- Role: the turning platform in a robot's neck. It carries the domed neck cap and the pan stop, and is clamped between a gear and the yoke that holds the head.
- Datum: turning axis, z = 0 on top of the gear, front toward −y.
- Shaft: spigot of 23.95; four M4 screws on a radius of 18, at 45 degrees; a 4 mm dowel at y +18. All pass through into the yoke above.
- Cap: inner radius 79.9 at this height. M3 screws come in level through its wall at 90, 210 and 330 degrees, 3 above the datum.
- Stop post: 12 across, hangs below at y −46 on an M6 screw from above.
- Load: 10 N m if the motor drives into the stop; 25 N on the cap.
- 600 a year, dry.

All the interfaces lie in one flat layer, so this is a 6 mm aluminium plate, laser-cut and then reamed and tapped. Six millimetres is set by the cap's screws: an M3 thread in the edge keeps 1.5 mm of metal above and below.

The cap needs support at three points only. The plate is therefore a disc of radius 54 mm with three arms, 20 mm wide, whose upper edges end 0.05 mm short of the cap's wall. The threads in their ends are 9 mm deep. The disc's radius follows from the stop post, which reaches out to 52 mm.

At the stop, 10 N m becomes 10 / 0.046 = 217 N. The dowel brings that torque from the gear: 10 / 0.018 = 556 N on 4 × 6 mm of hole wall, or 23 MPa. Its hole is 4.1 mm, so that gear, plate and yoke slip over one dowel without binding.

CAD program (build123d, mm):

```python
"""Turntable."""

import math
from build123d import *

NECK_WALL = 3
TILT_Z = 1045
CAP_R = 80
CAP_LEAN = 4
CAP_SCREWS = (90, 210, 330)
PAN_SPIGOT = 24
PAN_BOLT_R = 18
TABLE_Z, TABLE_T, TABLE_R, TABLE_ARM = 1000, 6, 54, 20
STOP_R = 46
DOWEL_D = 4
DOWEL_SLIP = DOWEL_D + 0.1
HIGH = (Align.CENTER, Align.CENTER, Align.MAX)
CUT, KEEP = Mode.SUBTRACT, Mode.INTERSECT
CLEAR = {2: 2.4, 3: 3.4, 4: 4.5, 5: 5.5, 6: 6.6, 10: 10.5}  # clearance holes to ISO 273


def tan(degrees):
    return math.tan(math.radians(degrees))


def polar(radius, degrees, centre=(0, 0)):
    return (centre[0] + radius * math.cos(math.radians(degrees)), centre[1] + radius * math.sin(math.radians(degrees)))


def ring(radius, count, start=0, centre=(0, 0)):
    return [polar(radius, start + 360 * k / count, centre) for k in range(count)]


def cap_radius(z, depth=0):
    """Radius of the cap's straight part."""
    return (CAP_R - depth) / math.cos(math.radians(CAP_LEAN)) + (TILT_Z - z) * tan(CAP_LEAN)


def holes(places, d, depth=None):
    """Plain holes at the places: through the whole piece, or that far to each side of each place."""
    with Locations(*places):
        Cylinder(d / 2, 2 * (depth or 400), mode=CUT)


def blind(places, d, depth, core=None, drilled=None):
    """Blind holes under the places, with the drill's point; a thread lies on a deeper core hole."""
    core, drilled = core or d, drilled or depth
    with Locations(*places):
        Cylinder(d / 2, depth, align=HIGH, mode=CUT)
        Cylinder(core / 2, drilled, align=HIGH, mode=CUT)
    with Locations(*[place * Pos(0, 0, -drilled) for place in places]):
        Cone(0, core / 2, core / 2 * tan(31), align=HIGH, mode=CUT)


PAN_BOLTS = ring(PAN_BOLT_R, 4, 45)
PAN_DOWEL = (0, PAN_BOLT_R)
TABLE_STOP = (0, -STOP_R)
TABLE_REACH = cap_radius(TABLE_Z + TABLE_T, NECK_WALL) - 0.05
TABLE_TAPS = [Rot(0, 0, a) * Pos(TABLE_REACH, 0, TABLE_T / 2) * Rot(0, 90, 0) for a in CAP_SCREWS]
TABLE_THREAD = (3, 9, 2.5, 11)

with BuildPart() as p:
    with BuildSketch() as s:
        Circle(TABLE_R)
        with Locations(*[Rot(0, 0, a) for a in CAP_SCREWS]):
            Rectangle(CAP_R + 5, TABLE_ARM, align=(Align.MIN, Align.CENTER))
        Circle(TABLE_REACH, mode=KEEP)
        fillet([v for v in s.vertices() if abs(math.hypot(v.X, v.Y) - TABLE_R) < 0.01 and abs(v.Y) > 1], 6)
    extrude(amount=TABLE_T)
    holes([(0, 0)], PAN_SPIGOT)
    holes(PAN_BOLTS, CLEAR[4])
    holes([PAN_DOWEL], DOWEL_SLIP)
    holes([TABLE_STOP], CLEAR[6])
    blind(TABLE_TAPS, *TABLE_THREAD)

result = p.part
```
